Behind a mower's blades the clippings blow out through a chute 296 mm wide over its side walls. Each of the 200 mowers built in a year needs a guard there that lets them pass but holds back stones. Heights count down from the deck's top. The guard hangs on the rear face of a steel crosspiece that reaches from 4 to 40 mm, on four M6 bolts at 18 mm, spaced 80 mm apart about the middle. A steel strip 2 mm thick clamps it from behind, from 5 to 31 mm. The side walls end at 88 mm. The blade circle lies 107 mm ahead of the hanging face, with the cutting edges at 78 mm, and the mower also reverses through standing grass.

Air and clippings must push the guard open, and its own weight must close it again. A piece of 5 mm rubber does this without a hinge, and a steel-rule die cuts it with its four 6.6 mm holes in one stroke.

It is 296 mm wide, so it covers the ends of both side walls and leaves no gap at the corners. It hangs from 4 to 90 mm, 2 mm past the walls and 12 mm below the cutting edges.

Outward the 59 mm below the strip can swing, inward only the 50 mm below the crosspiece. When the mower reverses and grass folds the flap inward, it still stays more than 50 mm from the blades. I leave it unslit, since clippings press on its whole width at once.

CAD program (CadQuery, mm):

```python
"""Chute flap."""

import math
import cadquery as cq

CLEAR = {3: 3.4, 4: 4.5, 5: 5.5, 6: 6.6, 8: 9, 10: 11, 12: 13.5, 16: 17.5}  # clearance holes
DECK_D = 826
DECK_T = 4
RIM_ARC = (21, 122)
SKIRT_T = 5
SKIRT_H = 86
SKIRT_BOLT_Z = -18
FLAP_BOLT_Y = (-120, -40, 40, 120)  # the clippings leave under a flap at the rear, 107 behind the blades


def polar(r, degrees):
    return r * math.cos(math.radians(degrees)), r * math.sin(math.radians(degrees))


CHUTE_ROOT, MOUTH_ROOT = (polar(DECK_D / 2, a) for a in RIM_ARC)  # where the side walls at the rear and at the front leave the deck's round wall
CHUTE_W = round(2 * CHUTE_ROOT[1])
width = CHUTE_W
t = SKIRT_T
top = -DECK_T
height = SKIRT_H

strip = (
    cq.Workplane("YZ")
    .center(0, top - height / 2)
    .rect(width, height)
    .extrude(t)
)
holes = (
    cq.Workplane("YZ")
    .pushPoints([(y, SKIRT_BOLT_Z) for y in FLAP_BOLT_Y])
    .circle(CLEAR[6] / 2)
    .extrude(t)
)

result = strip.cut(holes)
```
